A toy walker's gearbox closes with this half, after a child has laid the gears in the other one. Positions are (back, up) in mm from the output shaft; distances run outward from the seam.

It must take:
- the output gear's 4.4 mm hub at (0, 0), from its shoulder at 9.05 to 11.6
- two 2 mm shafts at (-7.7, 6.4) and (-4.1, 15.3), ending at 9.9, whose gears end at 8.6 and 6.5
- a 10 mm crank hub at (8.8, 13.1), and a 2 mm drill shaft rising from there in the seam at 55 degrees, whose 6.4 mm socket comes out through the wall 28 mm along
- a 6 mm motor at (-15.8, 10.7), whose front face lies 0.4 beyond the seam and must not creep forward
- the motor's two 0.6 mm leads, which come in through the seam at (6.5, 35.3) and are pinched there

The other half has 2 mm sockets, 3.3 deep, at (11, -0.6), (26.5, 28) and (-3.6, 25.9). Outside go a shoulder (3.2 mm pins at (2, 27.6) and (9, 27.6)), a neck (2.6 mm, (11.8, 35) and (18.4, 35.4)) and a claw (2.4 mm, (24.2, 11.6)). A leg moves round the output shaft with its inner face at 11.5. The kit also builds three other robots, its other forms, which need pegs and lugs outside. Torque reaches 11.5 mN m; 200,000 yearly.

A child has to close this over loose shafts, so the seats forgive small errors. It is moulded in ABS with 1.3 mm walls, and three 2 mm pins join it to the other half.

Bosses end 8.75 and 6.65 mm from the seam, 0.15 mm short of the gears. The blind shaft seats are 0.35 mm deeper than the shafts need, so a long shaft can't hold the halves apart. They go to 10.25 mm in a wall whose outside is at 10.5, so small pips outside bring the floor to nearly 1 mm.

The output gear's hub runs in a 4.55 mm bore that a boss extends to 2.1 mm of length. The crank hub runs directly in the wall, in a 10.15 mm hole. A square finger, 1.8 mm wide, reaches across to within 0.2 mm of the motor's face and shuts it in without another piece.

CAD program (CadQuery, mm):

```python
"""Left housing. The gear side, with the pins that close the gearbox."""

from math import cos, radians, sin, tan
import cadquery as cq


def polar(start, length, angle):
    return (start[0] + length * cos(radians(angle)), start[1] + length * sin(radians(angle)))


WALL = 1.3
RIB = 1.2
DRAFT, SLIM_DRAFT = 1, 0.6  # of walls; of ribs, pegs and sockets
LEAD = 0.3  # lead-in of pegs and sockets
SLIP = 0.14
PEG_GRIP = 0.1
PEG_GRIP_W = 0.1
PEG_GRIP_L = 1.2
PLAY = 0.25
SNUG = 0.15
FLOAT = 0.15  # of gears, shafts and wheels along their axes, each way
MODULE = 0.4
SHIFT = 0.3  # plus on pinions, minus on wheels
MOTOR_TEETH = 8
PINION_TEETH = 10
GEAR_TEETH = 38
OUTPUT_TEETH = 40
FIRST_ANGLE, SECOND_ANGLE, MOTOR_ANGLE, DRILL_ANGLE = 140, 68, 152, 55
OUTPUT_STEP = 360 / OUTPUT_TEETH
SHORT_ANGLE = 6.25 * OUTPUT_STEP  # with the quarter step a tooth meets a gap of the same gear, turned over
LONG_AT = (0, 0)
FIRST_AT = polar(LONG_AT, MODULE * (PINION_TEETH + OUTPUT_TEETH) / 2, FIRST_ANGLE)
SECOND_AT = polar(FIRST_AT, MODULE * (PINION_TEETH + GEAR_TEETH) / 2, SECOND_ANGLE)
MOTOR_AT = polar(FIRST_AT, MODULE * (MOTOR_TEETH + GEAR_TEETH) / 2, MOTOR_ANGLE)
SHORT_AT = polar(LONG_AT, MODULE * (OUTPUT_TEETH - 2 * SHIFT), SHORT_ANGLE)
GEAR_FACE = 1.2
PINION_FACE = 2.4
GEAR_COLLAR = 0.5
GEAR_END = GEAR_FACE + PINION_FACE + GEAR_COLLAR
GEAR_X, GEAR_STEP = 0.3, 2.1  # the first yellow gear, and from one to the next
HUB_D = 4.4
DRILL_START = 3.4
DRILL_RIBS, DRILL_RIB_W, DRILL_NOSE = (9.4, 14), 6, 28
SOCKET_D = 6.4
SHAFT_D, SHAFT_L, SHAFT_X = 2, 18, -8.1
SHAFT_SEAT_D, SHAFT_END_ROOM, SEAT_PIP_X = 2.02, 0.35, 11.2  # the two gear shafts are shut in between the halves, and don't hold them apart
BEARING_X = (7.6, 11.3)
MOTOR_D = 6
MOTOR_X = -0.4
PINCH, CAPSTAN_D = 0.5, 3.2  # strain relief: each lead is squeezed in such a gap, and wound round a bar
WHEEL_MODULE, WHEEL_TEETH = 0.8, 34
WHEEL_R = WHEEL_MODULE * (WHEEL_TEETH + 2) / 2
WHEEL_PITCH = WHEEL_MODULE * WHEEL_TEETH + 0.2  # the robot's weight closes the joints' play by so much
HIP = WHEEL_R + WHEEL_PITCH  # the long shaft above the floor
CRANK_D = 10
TORSO = [(-23.2, 10), (-7.5, -10.2), (6.5, -10.2), (18.5, 6), (22, 13.5), (27.5, 21), (25.5, 28.5), (17, 31.5), (-1.3, 31.5), (-17.8, 16.8), (-21.8, 14.6)]
NAPE = [(-0.5, 29), (12, 22), (24, 19), (31, 25.5), (31, 31.9), (19, 40.3), (12, 38.4), (3, 34.3)]
TORSO_X, NAPE_X, BEVEL = 10.5, 7.5, 1.5
POSTS, POST_D, POST_PIN_D = [(11, -0.6), (26.5, 28), (-3.6, 25.9)], 4.2, 2
MOTOR_BOSS_X = 13.6
RING_D = (13.6, 16)  # the leg slides on this ring
FRONT_PEG, REAR_PEG = ((-12.5, 16.3), 3.6, 19), ((22.2, 24), 4, 21)  # place, diameter, end
EYE_AT, EYE_D, EYE_X, EYE_BAR_D = (-20, 19), 4.8, (3, 5), 2.6
FORK_LUG = [(-19, 5.5), (-22.2, 3), (-21.4, 2), (-19.8, 3.2), (-18.8, 1.9), (-20.4, 0.7), (-19.6, -0.3), (-16.3, 2.2)]
FORK_LUG_X = (6, 8.2)
BELLY_LUG, BELLY_LUG_X = [(-10.6, -5.6), (-12.8, -7.4), (-10.2, -10.8), (-7.8, -9)], 3
CLAW_AT, CLAW_LUG_D, CLAW_LUG_X, CLAW_PIN_D = (24.2, 11.6), 5, 3, 2.4
SIGHT_HOLES = [((-10.5, -0.5), 2), ((-5.5, 21), 2.4), ((16.5, 21.5), 2.4)]
HOOK, HOOK_AT, HOOK_ANGLE, HOOK_X = [(0, -0.5), (0, 2.3), (4.2, 2.3), (4.2, 1.2), (1.1, 1.2), (1.1, -0.5)], (-10, 23.7), 42, 1
NOTCH_AT, NOTCH, NOTCH_ANGLE = (6.5, 35.3), 1.6, 25  # the closed halves pinch the leads here, one behind the other
CAPSTAN_AT = (4.2, 23.4)
SHOULDER_PINS, SHOULDER_PIN_D = [(2, 27.6), (9, 27.6)], 3.2
HEAD_AT, HEAD_PITCH = (6.2, 83.6), 8
NECK_PINS = [(6.5, -6), (13, -4.6)]
NECK_PIN_D = 2.6


def side(x, at=(0, 0), angle=0):
    """A workplane across x, with its origin at the given place."""
    return cq.Workplane(cq.Plane((x, *at), (0, cos(radians(angle)), sin(radians(angle))), (1, 0, 0)))


def inset(points, by):
    """The polygon with every side moved inward."""
    turn = 1 if sum(a[0] * b[1] - b[0] * a[1] for a, b in zip(points, points[1:] + points[:1])) > 0 else -1
    moved = []
    for before, point, after in zip(points[-1:] + points[:-1], points, points[1:] + points[:1]):
        a, b = (cq.Vector(p[1] - q[1], q[0] - p[0], 0).normalized() * turn for p, q in ((before, point), (point, after)))
        shift = (a + b) * (by / (1 + a.dot(b)))
        moved.append((point[0] + shift.x, point[1] + shift.y))
    return moved


def slab(x, points, width):
    """A drafted polygon along x."""
    return (
        side(x).polyline(points).close()
        .workplane(offset=width).polyline(inset(points, width * tan(radians(DRAFT)))).close()
        .loft(ruled=True)
    )


def stud(x, d, length, at, draft=DRAFT):
    """A drafted round bar along x, or against it if the length is negative."""
    height = abs(length)
    return cq.Solid.makeCone(
        d / 2, d / 2 - height * tan(radians(draft)), height,
        cq.Vector(x, *at), cq.Vector(1 if length > 0 else -1, 0, 0),
    )


def bar(x, w, h, length, at, angle=0):
    """A drafted rectangular bar along x, or against it if the length is negative."""
    slimmer = 2 * abs(length) * tan(radians(SLIM_DRAFT))
    return (
        side(x, at, angle).rect(w, h)
        .workplane(offset=length).rect(w - slimmer, h - slimmer)
        .loft(ruled=True)
    )


def turned(points):
    """The profile, radius and height, revolved about z."""
    return cq.Workplane("XZ").polyline(points).close().revolve(360, (0, 0), (0, 1))


def peg(d, length, fit=3):
    """A peg along z: a drafted shank, a straight end that fits, and a lead-in."""
    shank = length - fit
    root = [(d / 2 + shank * tan(radians(SLIM_DRAFT)), 0), (d / 2, shank)] if shank > 0 else [(d / 2, 0)]
    return turned([(0, 0), *root, (d / 2, length - LEAD), (d / 2 - LEAD, length), (0, length)]).val()


def bore(d, depth, fit=3):
    """The room of a plain bore along z: a lead-in, a drafted mouth, and a straight end that fits."""
    mouth = max(depth - fit - LEAD, 0)
    wide = d / 2 + mouth * tan(radians(SLIM_DRAFT))
    return turned([(0, 0), (wide + LEAD, 0), *([(wide, LEAD)] if mouth else []), (d / 2, LEAD + mouth), (d / 2, depth), (0, depth)]).val()


def socket(d, depth, reach):
    """The room of a push fit along z for a peg that goes in so far: a drafted bore that pilots it, and three pointed ribs that grip its end.
    The boss springs between the ribs, so that they last through rebuilding."""
    start, r, mouth = reach - LEAD - PEG_GRIP_L, (d - PEG_GRIP) / 2, (d + SLIP) / 2 + depth * tan(radians(SLIM_DRAFT))
    room = turned([(0, 0), (mouth + LEAD, 0), (mouth, LEAD), ((d + SLIP) / 2, depth), (0, depth)])
    level = cq.Workplane("XY", origin=(0, 0, start))
    rib = (
        level.moveTo(r - PEG_GRIP_W / 2, 0).line(0.5, -0.5).line(0, 1).close().extrude(depth - start)
        .cut(cq.Workplane("XY", origin=(0, 0, start)).circle(r).extrude(depth - start))
    )
    for angle in (30, 150, 270):
        room = room.cut(rib.rotate((0, 0, 0), (0, 0, 1), angle))
    return room.val()


def outward(x, at):
    return cq.Location(cq.Plane((x, *at), (0, 1, 0), (1, 0, 0)))


def inward(x, at):
    return cq.Location(cq.Plane((x, *at), (0, 1, 0), (-1, 0, 0)))


HEAD = cq.Location((0, HEAD_AT[0], HEAD_AT[1] - HIP), (1, 0, 0), -HEAD_PITCH)
NECK_HOLES = [(HEAD * cq.Location((0, *at))).toTuple()[0][1:] for at in NECK_PINS]


def gearbox_body(wall):
    """The left half, less so much wall."""
    torso, nape = (
        slab(0, inset(points, wall), width - wall).faces(">X").edges().chamfer(BEVEL - 0.55 * wall)
        for points, width in ((TORSO, TORSO_X), (NAPE, NAPE_X))
    )
    return torso.union(nape)


inner = TORSO_X - WALL


def gearbox_half():
    """What the two halves share, drawn as the left one."""
    drill = cq.Plane((0, *SHORT_AT), (1, 0, 0), (0, *polar((0, 0), 1, DRILL_ANGLE)))
    part = (
        gearbox_body(0)
        .union(side(0, EYE_AT).circle(EYE_BAR_D / 2).extrude(EYE_X[0]))
        .union(side(EYE_X[0], EYE_AT).circle(EYE_D / 2).extrude(EYE_X[1] - EYE_X[0]))
        .union(side(EYE_X[0], polar(EYE_AT, EYE_D / 2 - 0.4, -50), -50).rect(EYE_D - 0.8, EYE_D - 1).extrude(EYE_X[1] - EYE_X[0]))
        .cut(side(EYE_X[1], EYE_AT).circle((EYE_BAR_D - 0.4) / 2).extrude(-1))
        .union(slab(FORK_LUG_X[0], FORK_LUG, FORK_LUG_X[1] - FORK_LUG_X[0]))
        .union(side(0).polyline(BELLY_LUG).close().extrude(BELLY_LUG_X).edges("<Y or <Z").fillet(0.6))
        .union(side(0, CLAW_AT).circle(CLAW_LUG_D / 2).extrude(CLAW_LUG_X))
        .union(side(0, polar(CLAW_AT, 2.5, 155), 155).rect(CLAW_LUG_D - 1, CLAW_LUG_D - 1).extrude(CLAW_LUG_X))
        .union(side(0, HOOK_AT, HOOK_ANGLE).polyline(HOOK).close().extrude(HOOK_X).edges("<Y").fillet(0.6))  # takes the leads' slack in the low forms
        .cut(gearbox_body(WALL))
        .cut(socket(CLAW_PIN_D, CLAW_LUG_X, CLAW_LUG_X - 0.2).moved(inward(CLAW_LUG_X, CLAW_AT)))
    )
    for at, d, end in (FRONT_PEG, REAR_PEG):  # for the other forms
        part = part.union(peg(d, end - TORSO_X + 0.5, 1).moved(outward(TORSO_X - 0.5, at)))
        part = part.cut(stud(end, d - 2, -3 * (d - 2), at, SLIM_DRAFT))
    boss = MOTOR_D / 2 + RIB
    part = part.union(
        cq.Workplane("XY", origin=(0, *MOTOR_AT))
        .polyline([(inner, 0), (inner, boss + 0.15), (MOTOR_BOSS_X, boss + 0.08), (MOTOR_BOSS_X, 0)]).close()
        .revolve(360, (0, 0), (1, 0))
        .edges(">X").fillet(0.5)
    )
    part = part.union(side(TORSO_X, LONG_AT).circle(RING_D[1] / 2).circle(RING_D[0] / 2).extrude(BEARING_X[1] - TORSO_X))
    part = part.union(stud(inner, CAPSTAN_D + 0.1, -inner, CAPSTAN_AT, SLIM_DRAFT))  # the leads make a turn round this post
    for at in POSTS:
        root = (NAPE_X if at[0] > 20 else TORSO_X) - RIB
        part = part.union(stud(root, POST_D, -root, at, SLIM_DRAFT))
    for along in DRILL_RIBS:  # bearings of the drill shaft
        part = part.union(bar(inner, RIB + 0.1, DRILL_RIB_W, -inner, polar(SHORT_AT, along, DRILL_ANGLE), DRILL_ANGLE))
    part = part.cut(cq.Workplane(drill).workplane(offset=DRILL_START).circle((SHAFT_D + 0.2) / 2).extrude(SHAFT_L))
    part = part.cut(cq.Workplane(drill).workplane(offset=DRILL_NOSE).circle((SOCKET_D + PLAY) / 2).extrude(2 * WALL, both=True))
    for places, d, face in ((SHOULDER_PINS, SHOULDER_PIN_D, TORSO_X), (NECK_HOLES, NECK_PIN_D, NAPE_X)):
        for at in places:
            part = part.union(stud(face - WALL, d + 2 * RIB, WALL - 3, at))
            part = part.cut(socket(d, 3, 3).moved(inward(face, at)))
    part = part.cut(bore(CRANK_D + SNUG, WALL).moved(outward(inner, SHORT_AT)))
    for at, d in SIGHT_HOLES:
        part = part.cut(side(TORSO_X, at).circle(d / 2).extrude(-WALL))
    return part.cut(side(0, NOTCH_AT, NOTCH_ANGLE).rect(NOTCH, 4).extrude(PINCH / 2))


part = gearbox_half()
for at, steps in ((FIRST_AT, 2), (SECOND_AT, 1)):  # bosses that limit the gears' float
    end = GEAR_X + steps * GEAR_STEP + GEAR_END + FLOAT
    part = part.union(stud(inner, POST_D, end - inner, at))
    part = part.union(side(TORSO_X, at).circle(POST_D / 2).extrude(SEAT_PIP_X - TORSO_X))
    part = part.cut(bore(SHAFT_SEAT_D, SHAFT_X + SHAFT_L + SHAFT_END_ROOM - end, 2.2).moved(outward(end, at)))
part = (
    part
    .union(side(TORSO_X, LONG_AT).circle(HUB_D / 2 + WALL).extrude(BEARING_X[1] - TORSO_X))  # bearing of the output gear's hub
    .cut(bore(HUB_D + SNUG, BEARING_X[1] - inner).moved(outward(inner, LONG_AT)))
    .cut(stud(inner, MOTOR_D + 0.2, MOTOR_BOSS_X - RIB - inner, MOTOR_AT))
    .cut(side(MOTOR_BOSS_X, MOTOR_AT, DRILL_ANGLE).rect(2.2, 2.2).extrude(-RIB))
    .union(bar(MOTOR_BOSS_X - RIB, 1.8, 1.8, MOTOR_X + 0.2 - MOTOR_BOSS_X + RIB, polar(MOTOR_AT, MOTOR_D / 2 + 0.2, 180)))  # shuts the motor in
)
for at in POSTS:
    part = part.union(peg(POST_PIN_D, 3).moved(inward(0, at)))

result = part
```
